A service window in a drone's rear beam gives access to its power connections, and this part closes it against spray and a washing hose. Datum: the window's centre, x along the beam.

- Window: 268 × 39 mm, in a face 70 mm high whose edges are rounded by 4 mm.
- Threads in the beam: ten M4, at x 0, ±65 and ±130, y ±27. Their heads stand 1 mm proud and stop the part there, on 1.5 mm of foam.
- Battery connector: its nose, 44 × 27 mm with 5 mm corners, comes through at x −65, y 0. Foam on its 54 × 37 mm flange presses against this part from behind.
- A plug guide outside is held by four M4 sealing screws from behind, whose O-rings under the heads close holes that neither foam covers, at x −101 and −29, y ±12.
- Rivet heads on the beam begin at x ±155.
- Must come off for service. 200 a year.

Both foam seals meet this part in one plane, so a flat plate does the job. It is laser cut from 3 mm 5052-H32, which resists corrosion well, then tumbled and powder coated. The thickness keeps it stiff between screws 65 mm apart, where it has to press the foam evenly.

At 284 × 66 mm it overlaps the window by 8 mm at each end and 13.5 mm above and below. That takes in the screws with 6 mm from their centres to the long edges, and stays clear of the rivet heads.

The connector's opening is 45 × 28 mm, 0.5 mm larger all round than the nose, so the plate finds its place on the screws and not on the connector. All fourteen screw holes are 4.5 mm.

The model, in CadQuery:

```python
"""Hub cover."""

import cadquery as cq

COVER_L = 284
COVER_H = 66
COVER_T = 3
COVER_PITCH = 65
COVER_SCREW_Z = 27
INLET_X = -65
INLET_NOSE = (44, 27)
SHROUD_SCREW = (36, 12)
CLEAR = {3: 3.4, 4: 4.5, 5: 5.5, 6: 6.6, 8: 9}


def nose_outline(play=0):
    return (
        cq.Workplane("XY")
        .center(INLET_X, 0)
        .rect(INLET_NOSE[0] + 2 * play, INLET_NOSE[1] + 2 * play)
        .extrude(COVER_T)
        .edges("|Z")
        .fillet(5 + play)
    )


cover = (
    cq.Workplane("XY")
    .box(COVER_L, COVER_H, COVER_T, centered=(True, True, False))
    .edges("|Z")
    .fillet(5)
    .cut(nose_outline(0.5))
    .faces(">Z")
    .workplane(origin=(0, 0, COVER_T))
    .rarray(COVER_PITCH, 2 * COVER_SCREW_Z, 5, 2)
    .hole(CLEAR[4])
    .faces(">Z")
    .workplane(origin=(INLET_X, 0, COVER_T))
    .rarray(2 * SHROUD_SCREW[0], 2 * SHROUD_SCREW[1], 2, 2)
    .hole(CLEAR[4])
)

result = cover
```
